At each end of its stroke an air piston comes to rest on the cylinder's cap. Air has already slowed it, and this piece takes the last touch and the standing thrust of 141 N.

It sits on the piston, in a neck of 4.2 diameter and 1.5 width, between a flat 15.6 face and a 5.0 nose that it must be pushed over. It has to stay there without glue. The cap's face is flat, with a 7.1 hole in the middle and a 2 mm wide channel across it that brings air to the space around the piece, so leave the channel's outer ends open. The tube's bore is 16. Expect greasy air and -20 to 70 C. Quantity: 6,000 a year.

A flat ring does the whole job, so I cut it from 1.5 mm NBR sheet on a steel-rule die, which is cheap to make and quick to run. NBR stands the grease.

The hole is 3.9 for a 4.2 neck, so the ring grips by 0.3. Going over the 5.0 nose stretches it by 28%, which rubber takes.

The outside is 13. That leaves 1.5 mm all round to the 16 bore, where the cap's channel opens and the air can reach the piston for its return. Between the 7.1 hole and the 13 rim about 93 mm² bears on the cap, less the channel. The 141 N thrust gives some 1.5 to 1.8 MPa, a moderate squeeze for a pad that is loaded at every stroke.

The part in CadQuery (millimetres):

```python
"""Bumper."""

import cadquery as cq

FLANGE_GRIP = 0.3  # interference of a soft ring on its seat
BUMPER_OD, BUMPER_T, NECK_D = 13, 1.5, 4.2
BUMPER_ID = NECK_D - FLANGE_GRIP

result = (
    cq.Workplane("XY")
    .circle(BUMPER_OD / 2)
    .circle(BUMPER_ID / 2)
    .extrude(BUMPER_T)
)
```
